- Job: passes a servo motor's torque to a spur wheel in a robot's gear case.
- Datum: the motor's mounting face; distances in mm along its shaft.
- Motor shaft: 19 diameter, 28 long, key 6 × 6, M6 thread in its end. The motor's spigot ends at 5.
- Mating wheel: module 1.5, 20°, 80 teeth, thinned by 0.09, from 44 to 56, its axis 87 away.
- On that wheel's axis there is also a wheel 105 across from 18 to 30, and one 132 across from 70 on.
- The motor goes in with the pinion mounted, through a bore of 60.
- Peak torque 11.3 N m, about 4,000 rpm, both ways, in grease.
- The shop can't grind teeth, and hardening takes up to 0.1 of a mesh's play.
- Yearly need: 1,500.

A centre distance of 87 at module 1.5 makes 116 teeth in all, so the pinion has 36. Its tips are 57 across. They pass the bore of 60 with 1.5 mm all round, and the 105 wheel with 87 - 52.5 - 28.5 = 6 mm.

The teeth run from 43 to 57, 1 mm past the wheel on each side, and so lie wholly ahead of the shaft's end at 28. A shank of 32 reaches back over the shaft. A floor of 8 mm takes the M6 end screw, whose head is reached through a bore of 11 in the toothed part.

The blank is turned, hobbed and case-hardened, and only the bore is ground. The teeth are thinned by 0.09, like the wheel's, so the mesh starts with 0.18 of play. The quench takes up to 0.1 of it and the positions of the seats about 0.04, which leaves 0.04. The tooth load is 11,300 / 27 = 420 N, which gives about 60 MPa at the root. The keyway is blind, so it ends in an undercut 4 mm long where the cutting tool runs out.

The model, in build123d:

```python
"""B pinion."""

import math
from collections import namedtuple
from build123d import *

FRONT, REAR, LEFT, RIGHT, UP, DOWN = (Vector(v) for v in [(1, 0, 0), (-1, 0, 0), (0, 1, 0), (0, -1, 0), (0, 0, 1), (0, 0, -1)])
ORIGIN = (0, 0, 0)
LEAD_IN = 0.8
SLIP = 0.01  # a pinion has so much more bore than its motor's shaft
K5 = 0.006
Metric = namedtuple("Metric", "pitch clearance head seat key")
METRIC = {3: Metric(0.5, 3.4, 5.5, 6.5, 2.5), 4: Metric(0.7, 4.5, 7, 8, 3), 5: Metric(0.8, 5.5, 8.5, 10, 4), 6: Metric(1, 6.6, 10, 11, 5),
          8: Metric(1.25, 9, 13, 15, 6), 10: Metric(1.5, 11, 16, 18, 8), 12: Metric(1.75, 13.5, 18, 20, 10), 16: Metric(2, 17.5, 24, 26, 14)}
WRIST_MOTOR_FACE = 70
Gear = namedtuple("Gear", "module teeth width backlash")
REAR_PINION = {axis: Gear(1.5, teeth, 14, 0.09) for axis, teeth in [("R", 30), ("B", 36), ("T", 48)]}
CHIP_ROOM = 4
REAR_WHEEL_AT = {"T": 88, "B": 114, "R": 140}
R_NOSE_BEARING_AT = 156
Key = namedtuple("Key", "width height depth play", defaults=(0.01,))
KEY = {15: Key(5, 5, 3), 19: Key(6, 6, 3.5), 25: Key(8, 5, 3.1), 26: Key(8, 5, 3.1), 35: Key(10, 8, 5, 0.08), 45: Key(8, 5, 3.1)}
Bearing = namedtuple("Bearing", "bore outside width")
B6902 = Bearing(15, 28, 7)
Motor = namedtuple("Motor", "flange thick length circle screw spigot shaft shaft_length rotor cap square", defaults=(0,))
WRIST_SERVO = Motor(130, 12, 200, 145, 8, 110, 19, 28, 60, 84)
MOTOR_SPIGOT = 5
AXES = {"x": FRONT, "y": LEFT, "z": UP}
SKEW = Vector(0.3, 0.5, 0.8)  # lies along no axis


def outline(corners):
    """A face in XY from corners (u, v) or (u, v, radius)."""
    points, runs = [Vector(c[0], c[1]) for c in corners], []
    for i, (corner, p) in enumerate(zip(corners, points)):
        back, on = (points[i - 1] - p).normalized(), (points[(i + 1) % len(points)] - p).normalized()
        if len(corner) == 2:
            runs.append([p])
            continue
        half = math.radians(back.get_angle(on)) / 2
        reach, rise = corner[2] / math.tan(half), corner[2] / math.sin(half) - corner[2]
        runs.append([p + back * reach, p + (back + on).normalized() * rise, p + on * reach])
    edges = [Edge.make_three_point_arc(*run) for run in runs if len(run) == 3]
    edges += [Edge.make_line(a[-1], b[0]) for a, b in zip(runs, runs[1:] + runs[:1]) if (a[-1] - b[0]).length > 1e-6]
    face = Face(Wire.combine(edges)[0])
    return face if face.normal_at().Z > 0 else -face


def across(axis, at, centre=ORIGIN):
    """The sketch plane across an axis; its coordinates are the other two, in the order x, y, z."""
    plane = {"x": Plane.YZ, "y": Plane.XZ, "z": Plane.XY}[axis]
    return Plane(Vector(centre) + AXES[axis] * at, plane.x_dir, plane.z_dir)


def polar(r, angle):
    return r * math.cos(math.radians(angle)), r * math.sin(math.radians(angle))


def evenly(count, start=0):
    return [start + 360 / count * i for i in range(count)]


def mount(origin, z_dir, x_dir):
    return Plane(origin, x_dir, z_dir).location


def spun(axis, profile, centre=ORIGIN):
    """A solid of revolution from corners (radius, along the axis)."""
    radial = {"x": Vector(0, -1, -0.1), "y": Vector(-0.1, 0, -1), "z": Vector(-1, 0.1, 0)}[axis]
    return Solid.revolve(Plane(centre, radial, radial.cross(AXES[axis])) * outline(profile), 360, Axis(centre, AXES[axis]))


def slab(axis, start, end, corners, edge=0, centre=ORIGIN):
    """An outline drawn out along an axis, with all sharp edges rounded by edge."""
    solid = Solid.extrude(across(axis, start, centre) * outline(corners), AXES[axis] * (end - start))
    return solid.fillet(edge, solid.edges()) if edge else solid


def block(low, high, edge=3):
    low, high = [min(p) for p in zip(low, high)], [max(p) for p in zip(low, high)]
    solid = Solid.make_box(*(b - a for a, b in zip(low, high)), Plane(low))
    return solid.fillet(edge, solid.edges()) if edge else solid


def ring(inside, outside, start, end):
    return spun("z", [(inside / 2, start), (outside / 2, start), (outside / 2, end), (inside / 2, end)])


def oblong(u, v, width, height, r=2):
    return [(u + a * width / 2, v + b * height / 2, r) for a, b in [(-1, -1), (1, -1), (1, 1), (-1, 1)]]


Cut = namedtuple("Cut", "kind way points d depth above inner pitch drill along corner floor", defaults=(0, 0, 0, 0, 0, None, 0, ()))


def holes(way, points, d, depth):
    return Cut("hole", way, points, d, depth)


def spot_faces(way, points, d, above):
    return Cut("spot", way, points, d, 0, above)


def taps(way, points, size, depth, drill=0, pitch=0):
    pitch = pitch or METRIC[size].pitch
    return Cut("tap", way, points, size, depth, pitch=pitch, drill=drill or math.ceil(depth + 2 * pitch))


def removed(cuts):
    """The solids that the cuts take away."""
    for cut in cuts:
        r = cut.d / 2
        if cut.kind == "pad":
            tool = slab("z", 0, cut.above, oblong(0, 0, cut.d, cut.inner, cut.corner))
        elif cut.kind == "trough":
            tool = slab("y", -cut.inner / 2, cut.inner / 2, [*cut.floor, (r, cut.above), (-r, cut.above)])
            tool = tool.fillet(cut.corner, [e for e in tool.edges() if abs(e.center().Y) > 1 and abs(e.center().X) < r - 0.1 and e.center().Z < cut.above - 0.1])
        elif cut.kind == "face":
            tool = ring(cut.inner, cut.d, 0, cut.above)
        elif cut.kind == "spigot":
            k = cut.inner / 2
            tool = spun("z", [(k, 0), (r, 0), (r, cut.above + 1), (k - LEAD_IN - 1, cut.above + 1), (k, cut.above - LEAD_IN)])
        elif cut.kind == "seat":
            tool = spun("z", [(0, -cut.depth), (r, -cut.depth), (r, -LEAD_IN), (r + LEAD_IN, 0), (0, 0)])
        elif cut.kind == "tap":
            k = r - cut.pitch / 2
            core = [(0, -cut.drill), (k, -cut.drill), (k, -cut.depth)] if cut.drill > cut.depth else [(0, -cut.depth)]
            tool = spun("z", [*core, (r, -cut.depth), (r, 0), (0, 0)])
        elif cut.kind == "ream" and cut.drill > cut.depth:
            tool = spun("z", [(0, -cut.drill), (r - 0.15, -cut.drill), (r - 0.15, -cut.depth), (r, -cut.depth), (r, 0), (0, 0)])
        else:
            tool = ring(0, cut.d, -cut.depth, cut.above)
        yield from (mount(p, cut.way, cut.along or cut.way.cross(SKEW)) * tool for p in cut.points)


def machine(cuts):
    """Takes the cuts from the part that is being built; those that lie apart are taken together."""
    passes = []
    for tool in removed(cuts):
        box = tool.bounding_box(optimal=False)
        apart = lambda other: any(a > b + 0.1 for low, high in [(box, other), (other, box)] for a, b in zip(low.min, high.max))
        after = max((i + 1 for i, tools in enumerate(passes) if not all(apart(other) for _, other in tools)), default=0)
        passes += [[]] * (after == len(passes))
        passes[after].append((tool, box))
    for tools in passes:
        add([tool for tool, _ in tools], mode=Mode.SUBTRACT)


class Bolts(namedtuple("Bolts", "size length way points grip")):
    """Socket cap screws: the points are under their heads, way is toward the heads, grip is what they clamp."""

    def clearance(self, sunk=0):
        through = [holes(self.way, self.points, METRIC[self.size].clearance, self.grip + 1)]
        return [spot_faces(self.way, self.points, METRIC[self.size].seat, sunk), *through] if sunk else through

    def tapped(self, through=0):
        """The threads; through: the thickness of a wall that they pass."""
        depth = math.ceil(self.length - self.grip + 1.5 * METRIC[self.size].pitch)
        mouths = [p - self.way * self.grip for p in self.points]
        if through and through < depth + 2 * METRIC[self.size].pitch:
            return [taps(self.way, mouths, self.size, through + 0.5, through + 0.5)]
        return [taps(self.way, mouths, self.size, depth, through and through + 0.5)]

    def from_below(self):
        """The clearance holes, drilled from the joint's face."""
        return [holes(-self.way, [p - self.way * self.grip for p in self.points], METRIC[self.size].clearance, self.grip + 1)]

    def moved(self, place):
        turn = Location(ORIGIN, place.orientation)
        way = Vector([round(c, 9) for c in (turn * Pos(self.way)).position])
        return self._replace(way=way, points=[(place * Pos(p)).position for p in self.points])

    def seen_from(self, place):
        return self.moved(place.inverse())


Turned = namedtuple("Turned", "start outside inside grooves undercuts", defaults=((), ()))
CHAMFER = 0.5


def as_drilled(d):
    return d <= 16 and round(20 * d, 6) % 1 == 0


def contour(start, steps, inside=False):
    """The corners (radius, z) along steps, with a chamfer on each edge, which takes the whole of a low shoulder. A step (d, z, d) is a cone."""
    corners, way = [], 1 if inside else -1
    for i, step in enumerate(steps):
        a, b, z0, z1 = step[0] / 2, step[-1 if len(step) == 3 else 0] / 2, steps[i - 1][1] if i else start, step[1]
        before = steps[i - 1][-1 if len(steps[i - 1]) == 3 else 0] / 2 if i else None
        after = steps[i + 1][0] / 2 if i + 1 < len(steps) else None
        c = 0 if inside and as_drilled(step[0]) else CHAMFER
        rises = [math.inf if beside is None else (beside - r) * way for beside, r in [(before, a), (after, b)]]
        first, last = (rise if rise < 1.8 * c else c for rise in rises)
        corners += [(a + way * first, z0), (a, z0 + c)] if first > 0 else [(a, z0)]
        corners += [(b, z1 - c), (b + way * last, z1)] if last > 0 else [(b, z1)]
    return [p for i, p in enumerate(corners) if not i or math.dist(p, corners[i - 1]) > 1e-6]


def half_section(piece):
    return Plane.XZ * outline(contour(piece.start, piece.outside) + contour(piece.start, piece.inside, True)[::-1])


def tip_d(gear):
    return gear.module * (gear.teeth + 2)


def flank(gear, r):
    """Half the angle that an involute tooth of 20 degrees fills at a radius."""
    module, teeth, _, backlash = gear
    base = module * teeth / 2 * math.cos(math.radians(20))
    involute = lambda a: math.tan(a) - a
    return math.degrees((math.pi / 2 - backlash / module) / teeth + involute(math.radians(20)) - involute(math.acos(min(base / r, 1))))


def tooth_gaps(gear):
    """The ring of gaps round a spur gear; a tooth points along +x."""
    pitch_r, edges = gear.module * gear.teeth / 2, []
    root, tip = pitch_r - 1.25 * gear.module, pitch_r + gear.module + 0.2
    start = max(root, pitch_r * math.cos(math.radians(20)))
    for a in evenly(gear.teeth):
        side = lambda r, way, a=a: polar(r, a + way * flank(gear, r))
        for way in (-1, 1):
            edges.append(Edge.make_three_point_arc(*(side(r, way) for r in (start, (start + tip) / 2, tip))))
            edges += [Edge.make_line(side(root, way), side(start, way))] if start > root else []
        edges += [Edge.make_line(side(tip, -1), side(tip, 1)), Edge.make_line(side(root, 1), side(root, -1, a + 360 / gear.teeth))]
    return Face(Wire.make_circle(tip + 2), [Wire.combine(edges)[0]])


def key_top(d):
    return d / 2 - KEY[d].depth + KEY[d].height


def keyway(d, start, end):
    """A hub's keyway, toward +x."""
    half = (KEY[d].width + KEY[d].play) / 2
    return block((0, -half, start), (key_top(d) + 0.3, half, end), 0)


REAR_PINION_BOLT = Bolts(6, 20, UP, [Vector(0, 0, WRIST_SERVO.shaft_length + 8)], 8)
Wheel = namedtuple("Wheel", "blank gear at fits keyed seats", defaults=(None, ()))


def pinion(motor, gear, at, shank, bolt, nose=(), seat_d=0):
    """shank and nose: the steps behind and before the teeth."""
    floor, start = bolt.points[0].Z, MOTOR_SPIGOT + 1
    outside = [*shank, (tip_d(gear), at + gear.width), *nose]
    head_room = [(METRIC[bolt.size].seat, outside[-1][1])] if outside[-1][1] > floor else []
    run_out = (2 * key_top(motor.shaft) + 2, motor.shaft_length - CHIP_ROOM, motor.shaft_length)  # the keyway's tool ends its stroke in this undercut
    blank = Turned(start, outside, [(motor.shaft + SLIP, motor.shaft_length), (METRIC[bolt.size].clearance, floor), *head_room], undercuts=[run_out])
    return Wheel(blank, gear, at, [motor.shaft + SLIP], (motor.shaft, start, motor.shaft_length - CHIP_ROOM / 2), [seat_d] * bool(seat_d))


R_NOSE = R_NOSE_BEARING_AT - WRIST_MOTOR_FACE
PINION_NOSES = {"R": ([(19, R_NOSE), (B6902.bore + K5, R_NOSE + B6902.width)], B6902.bore + K5), "B": (), "T": ([(30, REAR_PINION_BOLT.points[0].Z)],)}
REAR_PINIONS = {axis: pinion(WRIST_SERVO, REAR_PINION[axis], at - 1 - WRIST_MOTOR_FACE, [(32, at - 1 - WRIST_MOTOR_FACE)], REAR_PINION_BOLT, *PINION_NOSES[axis]) for axis, at in REAR_WHEEL_AT.items()}


def turned(piece, cuts=()):
    with BuildPart() as part:
        revolve(half_section(piece), Axis.Z)
        for room in [ring(d, d + 10, *span) for d, *span in piece.grooves] + [ring(0, *size) for size in piece.undercuts]:
            add(room, mode=Mode.SUBTRACT)
        machine(cuts)
    return part.part


wheel = REAR_PINIONS["B"]

with BuildPart() as part:
    add(turned(wheel.blank))
    extrude(Pos(0, 0, wheel.at) * tooth_gaps(wheel.gear), wheel.gear.width, dir=UP, mode=Mode.SUBTRACT)
    if wheel.keyed:
        add(keyway(*wheel.keyed), mode=Mode.SUBTRACT)

result = part.part
```
